Robot football is won by grip, and this tyre provides it on a four-wheel rover for schools.

Requirements:
- Fits a plastic rim 25 mm wide with 50 mm seats. A raised band, 52 mm across and 20.6 mm wide, stands in the middle of the rim.
- Holds on by itself, and can be changed by hand.
- The axle runs 32.5 mm above the floor.
- Room from the rim's middle plane: 13.5 mm outward to the edge of the deck above, 19.5 mm inward to the motor's plate. The wheel turns in an opening 69 mm long.
- Carries 3.8 N, and should reach a friction of 0.8 on vinyl while driving or scrubbing sideways in a turn.
- Dry, dusty indoor floors.
- 4,000 a year.

Natural rubber grips smooth floors well and stretches over a rim without tools, so the tyre is pressed and cured in a mould.

It is 65 mm across, as the axle height asks, and 26 mm wide, which leaves 0.5 mm to the deck's edge. Two beads, each 2.7 mm wide, sit on either side of the rim's band and cannot wander. They are bored 48.8 mm for a 50 mm seat, and that 2.5% stretch holds them on.

Between the beads the tyre is hollow. The 2.7 mm tread stands 3.8 mm clear of the band, so it can give under the light load and lay more rubber on the floor. The hollow opens inward, and the cured tyre is stripped off its core.

Eight grooves run round the tread, 1 mm wide and 0.8 mm deep, leaving 1.9 mm of rubber beneath. Whether friction reaches 0.8 on a dusty floor has to be tested.

The part in build123d (millimetres):

```python
"""Tyre."""

from build123d import *

WHEEL_D = 65
TYRE_W, TYRE_WALL, TYRE_SHOULDER, TYRE_STRETCH = 26, 2.7, 4, 0.6
GROOVES, GROOVE_PITCH, GROOVE_W, GROOVE_DEPTH = 8, 2.4, 1, 0.8
SEAT_R = 25
BAND_HALF = TYRE_W / 2 - TYRE_WALL
SIDES = (1, -1)

bead, tread = SEAT_R - TYRE_STRETCH, WHEEL_D / 2
with BuildPart() as tyre:
    with BuildSketch(Plane.XZ) as section:
        with Locations(((bead + tread) / 2, 0)):
            Rectangle(tread - bead, TYRE_W)
        fillet(section.vertices().group_by(Axis.X)[-1], TYRE_SHOULDER)
        chamfer(section.vertices().group_by(Axis.X)[0], 0.8)
        with Locations((tread - TYRE_WALL, 0)):  # hollow
            RectangleRounded(tread / 2, 2 * BAND_HALF, TYRE_SHOULDER - TYRE_WALL, align=(Align.MAX, Align.CENTER), mode=Mode.SUBTRACT)
        with Locations((tread, 0)), GridLocations(0, GROOVE_PITCH, 1, GROOVES):
            SlotOverall(2 * GROOVE_DEPTH, GROOVE_W, mode=Mode.SUBTRACT)
        with Locations([(tread - TYRE_SHOULDER - GROOVE_W, i * TYRE_W / 2) for i in SIDES]):
            Circle(GROOVE_W / 2, mode=Mode.SUBTRACT)  # ring on each sidewall
    revolve(axis=Axis.Z)

result = tyre.part
```
